A removable shell closes the outer side of a robot's shoulder housing, about 145 mm wide, over drive wiring that reaches some 62 mm out; the origin is where the two drive axes cross, with y outward and z toward the upper arm. It must continue the housing's painted skin from a seam that runs from y −8 at z −90 to y 9 at z 85 and then turns outward round a 20 mm corner, with a 1 mm foam strip in the joint. Four pillars with M3 threads end at (±30, 57.9, 44.3), pointing along (0, 1, −2), and at (±55, 25.5, −17), pointing along y; the housing also has four milled seats, 8 mm across and 4 mm deep, whose bearing edges lie 3.5 mm under the skin where the seam crosses 0°, 180°, 240° and 300°, counted about the y axis from x toward z. Expect knocks, hands and wiping down, and 200 caps a year.

People touch this shell and technicians take it off, so I want a tough plastic with an even wall. PC-ABS, moulded 2.5 mm thick, or 2 mm beside the screw recesses, and painted, gives that. At 200 a year the mould must stay simple, so everything draws in one direction, 8° below y, without slides.

None of the screws points that way. Their recesses are therefore open both along the screw and along the draw, and the 3.4 mm holes are drilled afterwards. Measured along the screws, the lower recesses are about 10 mm deep and the slanting upper ones about 18 mm, which sinks the heads below the skin.

Screws alone would let the long edge wander. Four ribs end in tongues, 1.4 mm thick and 3 mm long beyond the seam, which enter the milled seats with 0.2 mm of play and have a lead-in. The edge stops 0.65 mm from the housing and squeezes the foam by about a third.

The part in build123d (millimetres):

```python
"""Shoulder bulb cap."""

import math
from collections import namedtuple
from functools import cache
from build123d import *

SHOULDER_Z = 300
RING_1 = 150
RING_3 = 150
CLEAR = {2: 2.4, 2.5: 2.9, 3: 3.4, 4: 4.5, 8: 9}
SINK_D = 6.8  # for the head of a countersunk M3
BAND_W = 9
LARGE_RING = 124
MIDDLE_RING = 101
SEAM = BAND_W / 2
RING_FACE = 5
OUTPUT_FACE = 6
OUTPUT_T = 11
CONES = 8
POST_H = 6
BOARD_T = 1.6
HOUSING_WALL = 4
BOARD_ROOM = 1
GEAR_PILOT = 1.5
HUB_FLAT = 0.4
LAND_L = 3.9
SPRING_H = 1.6
NUT_THREAD_L = 4
NUT_PILOT = 2
TUBE_WALL = 1.5
TUBE_BEARING_W = 4
HUB_BOSS = 4.5
TRACK_T, TRACK_GAP = 1.6, 1.4  # a magnet ring lies so far from the board, 0.4 over its sensor
Circlip = namedtuple("Circlip", "t groove slot lug back hole wide gap room")  # to DIN 471


class Drive:
    """One size of joint module. z runs toward the output, from the face that seats in the casting."""

    def __init__(self, **sizes):
        self.__dict__.update(sizes)
        self.journal, self.bearing_d, self.bearing_w = self.bearing
        self.housing_d, self.shelf = self.stator_d + 2 * HOUSING_WALL, 2 * self.m  # the pilot, and the casting's shelf round it
        self.board_d, self.sleeve_bore = self.housing_d - 2 * BOARD_ROOM, self.stator_d + 1.4
        self.spigot_top = self.flange_t + GEAR_PILOT
        self.race_top = self.flange_t + self.brim + self.race
        self.spline_top = self.race_top + 1 + self.spline_h
        self.face = self.spline_top + OUTPUT_T
        self.seat = OUTPUT_FACE - self.face  # from the middle of the ring
        self.front = self.spigot_top - 1 - self.bearing_w  # inner face of the housing's front wall
        self.stack_top = self.front - 1 - self.coil
        self.rear = self.stack_top - self.stack - self.coil - 1
        self.rear_bearing = self.rear + SPRING_H - self.bearing_w  # its face toward the wave spring
        self.back = self.rear - self.rear_t
        self.brake_end = self.back - self.brake_h
        self.board_z = self.brake_end - POST_H
        self.motor_track, self.output_track = self.board_z + TRACK_GAP, self.board_z - BOARD_T - TRACK_GAP  # faces of the two magnet rings
        self.tube_bearing_z = self.motor_track + TRACK_T
        self.nut_floor = self.tube_bearing_z + TUBE_BEARING_W
        self.nut_face = self.nut_floor + NUT_THREAD_L + NUT_PILOT
        self.tube_end = self.output_track - TRACK_T - 1.4 - HUB_BOSS
        self.tube_bore = self.tube_d - 2 * TUBE_WALL
        self.nose_d, self.flat = self.journal - 1, self.journal / 2 - HUB_FLAT
        self.cam_floor, self.land = self.spline_top - 2.2 - self.circlip.slot, self.spline_top + 0.3  # the circlip lies on the first, the seal's land begins at the second
        self.nose, self.tail = self.land + LAND_L, self.nut_floor + 0.5  # ends of the input shaft
        self.brim_ring = self.race_d + 2  # bore of the O-ring under the flexspline
        self.bolt_angles = [(k + 0.5) * 360 / self.bolts for k in range(self.bolts)]
        self.tie_angles = self.bolt_angles[1::4 if self.bolts % 3 else 3]  # these screws keep the module together, the others mount it
        self.mount_angles = [a for a in self.bolt_angles if a not in self.tie_angles]
        self.spline_angles = [k * 360 / self.ties for k in range(self.ties)]
        self.cone_angles = [k * 360 / CONES + 180 / self.ties for k in range(CONES)]
        self.link_angles = [(k + 0.5) * 360 / self.links for k in range(self.links)]


D25 = Drive(size=25, gear=87, rated=84, peak=157, od=110, pcd=102, bolts=12, m=4, flange_t=6, brim=3.5, race=21, race_d=88, teeth_d=63.5, spline_d=85, spline_h=10, spline_pcd=77, holes=16, ties=16, links=12,
            out_d=94, link_pcd=56, link_m=4, stator_d=75, stack=15, coil=5, gap_d=54, rotor_bore=40, bearing=(25, 37, 7), code=6805, spring_t=0.8, preload=180, circlip=Circlip(1.2, 23.9, 1.3, 4.4, 3, 2, 4, 4.2, 34.2),
            thread=22, bore=19, tube_d=17, tube_bearing=6703, seal_d=32, o_ring=66, rear_t=8, brake_d=62, brake_h=14, post_r=27, track=(19.5, 34.5), screws=(30, 40, 25, 18),
            torque=1.2, amps=(8, 15), lead_d=1.8, grams=(170, 560, 330, 170, 130, 160, 105, 95, 170, 35))
D17 = Drive(size=17, gear=31, rated=31, peak=70, od=80, pcd=74, bolts=12, m=3, flange_t=5, brim=3, race=17.5, race_d=62, teeth_d=43, spline_d=60, spline_h=6.5, spline_pcd=54, holes=16, ties=8, links=8,
            out_d=68, link_pcd=37, link_m=4, stator_d=60, stack=10, coil=4.5, gap_d=43, rotor_bore=33, bearing=(20, 32, 7), code=6804, spring_t=0.6, preload=120, circlip=Circlip(1.2, 19, 1.3, 4, 2.6, 2, 4, 3.6, 28.4),
            thread=19, bore=16, tube_d=15, tube_bearing=6702, seal_d=27, o_ring=46, rear_t=8, brake_d=50, brake_h=11, post_r=22, track=(19.5, 34.5), screws=(25, 30, 20, 16),
            torque=0.5, amps=(5, 10), lead_d=1.5, grams=(70, 245, 150, 60, 50, 68, 62, 54, 95, 18))
Bracket = namedtuple("Bracket", "name foot head ring length ring_y rows nose scoop cover strip pockets cover_screws strip_screws rib")
SHOULDER = Bracket("Shoulder", D25, D25, LARGE_RING, SHOULDER_Z - RING_1, 66,
                   ((12, 64, 65, 62.5), (24, 72, 71, 66), (38, 89, 78, 77), (55, 105, 82, 98), (75, 113, 82, 116), (105, 117, 82, 122), (145, 117, 82, 122), (184, 113, 82, 122), (216, 100, 82, 122)),
                   (4, 0.48), (53, 14, 34), (49, 24), (75, 175, 33, 107, 99), (57, 195, 44), ((33, 180), (41, 69)), ((12.5, 170), (12.5, 80)), (10, 18, 155))
Bulb = namedtuple("Bulb", "name pitch roll pitch_ring roll_ring ring_y ring_z rows seam screws clock waist", defaults=(-90, ()))
SHOULDER_BULB = Bulb("Shoulder", D25, D17, LARGE_RING, MIDDLE_RING, SHOULDER.ring_y, RING_3,
                     ((-60, 67, -8, -69, 70), (-58, 75, 39, -59, 73), (-57, 86, 66, -23, 71), (-55, 98, 74, 29, 65), (-53, 113, 64, 78, 59), (-52, 129, 53, 116, 54)),
                     (-8, 9, 85, 20), (((30, 63, 34), (0, -1, 2), 50), ((55, 37, -17), (0, -1, 0), 30)))
BULB_WALL = 4
CAP_WALL = 2.5
MOUTH_STOCK = 0.5
CAP_GAP = 0.65
CAP_TILT = 8
SCOOP_W = 6.2
SCOOP_DEEP = 9
TONGUE_ANGLES = (0, 180, 240, 300)
TONGUE_IN = 3.5
TONGUE_W = 4
TONGUE_T = 1.4
TONGUE_L = 3
TONGUE_PLAY = 0.2
CAP_PULL = Vector(0, 1, 0).rotate(Axis.X, -CAP_TILT)
Z_UP = Vector(0, 0, 1)
Bore = namedtuple("Bore", "at along d depth tap tap_depth kind mouth", defaults=(0, 0, "drill", SINK_D))  # kind: drill, flat, ream, or sink, whose cone is mouth wide


def polar(r, angle, z=0):
    return Vector(r * math.cos(math.radians(angle)), r * math.sin(math.radians(angle)), z)


def cutters(bores):
    """What the drills, taps, reamers and countersinks of these holes take away."""
    out = []
    for b in bores:
        r, tip = b.d / 2, 0 if b.kind == "flat" else 0.3 * b.d
        if b.tap:
            side = [(b.tap / 2, -1), (b.tap / 2, b.tap_depth), (r, b.tap_depth)]
        elif b.kind == "sink":
            side = [(b.mouth / 2, -1), (b.mouth / 2, 0), (r, b.mouth / 2 - r)]
        else:
            side = [(r, -1)]
        outline = Wire.make_polygon([(x, 0, z) for x, z in ((0, -1), *side, (r, b.depth), (0, b.depth + tip))])
        out.append(Plane(b.at, z_dir=b.along).location * Solid.revolve(Face(outline), 360, Axis.Z))
    return out


def smooth(rows, count=24):
    """Rows at close steps on the natural spline through the given ones."""
    last, bends = len(rows) - 1, [[0.0] * len(rows[0]) for _ in rows]
    for _ in range(30):
        for k in range(1, last):
            bends[k] = [(6 * (a - 2 * b + c) - p - q) / 4 for a, b, c, p, q in zip(*rows[k - 1:k + 2], bends[k - 1], bends[k + 1])]
    spots = [(k := min(int(s := i * last / (count - 1)), last - 1), s - k) for i in range(count)]
    return [[a * (1 - t) + b * t + (p * ((1 - t) ** 3 - 1 + t) + q * (t ** 3 - t)) / 6 for a, b, p, q in zip(rows[k], rows[k + 1], bends[k], bends[k + 1])] for k, t in spots]


def half_oval(start, end, half_width, steps=12):
    """Half an ellipse from start to end, which bulges so far in x."""
    middle, side, step = (start + end) / 2, Vector(half_width, 0, 0), math.pi / steps
    points = [middle + (start - middle) * math.cos(k * step) + side * math.sin(k * step) for k in range(steps + 1)]
    return Edge.make_spline(points, [side * step, side * -step], parameters=list(range(steps + 1)), scale=False)


def lofted(ovals):
    """A smooth solid through ovals (start, end, half width), the same on both sides of x = 0."""
    sides = [[half_oval(start, end, side * wide) for start, end, wide in ovals] for side in (1, -1)]
    skins = [Shell.make_loft([Wire([edge]) for edge in edges]).face() for edges in sides]
    ends = [Face(Wire([sides[0][k], sides[1][k]])) for k in (0, -1)]
    return Solid(Shell(skins + ends)).fix()


@cache
def bulb_body(u, wall=0):
    """The skin, or with a wall the room inside it, which runs out past both rings."""
    y, z, big, small = SEAM - u.ring_y, u.ring_z - SEAM, u.pitch_ring / 2, u.roll_ring / 2
    rows = smooth([(y, big, y, -big, big), *u.rows, (-small, z, small, z, small)])
    out = []
    for k, row in enumerate(rows):
        step = [q - p for p, q in zip(rows[max(k - 1, 0)], rows[min(k + 1, len(rows) - 1)])]
        inner, outer = Vector(0, *row[:2]), Vector(0, *row[2:4])
        side = wall * math.hypot(1, 2 * step[4] / math.hypot(step[0] + step[2], step[1] + step[3]))
        if wall and k in (0, len(rows) - 1):
            side, past = wall * (RING_FACE + MOUTH_STOCK) / BULB_WALL, Vector(0, -1, 0) if k == 0 else Z_UP
            inward = (outer - inner).normalized() * side
            inner, outer = inner + inward + past, outer - inward + past
        elif wall:
            inner, outer = inner + (outer - inner).normalized() * wall * 1.1, outer + Vector(0, -step[3], step[2]).normalized() * wall
        out.append((inner, outer, row[4] - side))
    return lofted(out)


@cache
def cap_side(u, gap=0):
    """All that lies on the cap's side of the seam."""
    low, y, z, corner = u.seam
    with BuildPart() as side:
        with BuildSketch(Plane.YZ) as outline:
            Polygon((y + gap, z - gap), (y + gap + (low - y) * (z + 140) / (z + 90), -140), (160, -140), (160, z - gap), align=None)
            fillet([v for v in outline.vertices() if v.X < y + 5 and v.Y > z - 5], corner - gap)
        extrude(amount=100, both=True)
    return side.part


def cap_screws(u):
    """The spot face of each screw's lug in the housing, the way it goes in, and the pillar between lug and cap."""
    ways = [(Vector(side * x, y, z), Vector(side * way[0], *way[1:]).normalized(), pillar) for (x, y, z), way, pillar in u.screws for side in (1, -1)]
    return [(mouth + way * (SCOOP_DEEP + CAP_WALL + pillar), way, pillar) for mouth, way, pillar in ways]


@cache
def tongue_frames(u):
    """On the seam, at each tongue's bearing edge, with x outward and z along the pull."""
    low, y, z, _ = u.seam
    lean, out = (y - low) / (z + 90), []
    for a in TONGUE_ANGLES:
        side, up, _ = polar(1, a)
        ray = Axis((0, low + 90 * lean, 0), (side, lean * up, up))
        at, normal = max(bulb_body(u).find_intersection_points(ray), key=lambda hit: hit[0].dot(ray.direction))
        outward = (normal - CAP_PULL * normal.dot(CAP_PULL)).normalized()
        out.append(Plane(at - outward * TONGUE_IN, outward, CAP_PULL).location)
    return out


@cache
def tongues(u):
    """Each is the end of a rib that draws with the cap's core, and has a lead-in."""
    def section(outer, z):
        draft = (z + TONGUE_L) * 0.01
        inner, half = -TONGUE_PLAY - TONGUE_W - draft, TONGUE_T / 2 + draft
        return Wire.make_polygon([(inner, -half, z), (outer, -half, z), (outer, half, z), (inner, half, z)])

    root = CAP_GAP + 1
    tongue = Solid.make_loft([section(-TONGUE_PLAY - 0.8, -TONGUE_L), section(-TONGUE_PLAY - 0.03, 1 - TONGUE_L), section(-TONGUE_PLAY, root)], ruled=True)
    rib = Solid.make_loft([section(2 * TONGUE_IN, z) for z in (root, 60)], ruled=True)
    return [(frame * tongue.fuse(rib)) & bulb_body(u, 1) for frame in tongue_frames(u)]


def scoops(u, wall=0):
    """The recess for each screw: open along the screw, and along the pull of the mould. With a wall, the bump behind it."""
    out = []
    for at, way, pillar in cap_screws(u):
        lean = (way - CAP_PULL / CAP_PULL.dot(way)) * 40
        floor = Plane(at - way * (pillar + CAP_WALL - wall), lean.normalized(), -way)
        ends = []
        for rise, long, wide in ((0, 0.2, SCOOP_W + 1.6 * wall), (40, lean.length + 1, SCOOP_W + 1.6 * wall + 1.6)):
            with BuildSketch(mode=Mode.PRIVATE) as end:
                SlotCenterToCenter(long, wide)
            ends.append(floor * Pos(long / 2, 0, rise) * end.sketch_local.wire())
        out.append(Solid.make_loft(ends, ruled=True))
    return out


def cap_holes(u):
    return [Bore(at - way * (pillar + CAP_WALL), way, CLEAR[3], CAP_WALL + 0.3) for at, way, pillar in cap_screws(u)]


@cache
def make_bulb_cap(u):
    with BuildPart() as cap:
        add(bulb_body(u) & cap_side(u, CAP_GAP))
        add(bulb_body(u, CAP_WALL).cut(*scoops(u, CAP_WALL)), mode=Mode.SUBTRACT)
        add(tongues(u))
        add(scoops(u) + cutters(cap_holes(u)), mode=Mode.SUBTRACT)
    return cap.part


result = make_bulb_cap(SHOULDER_BULB)
```
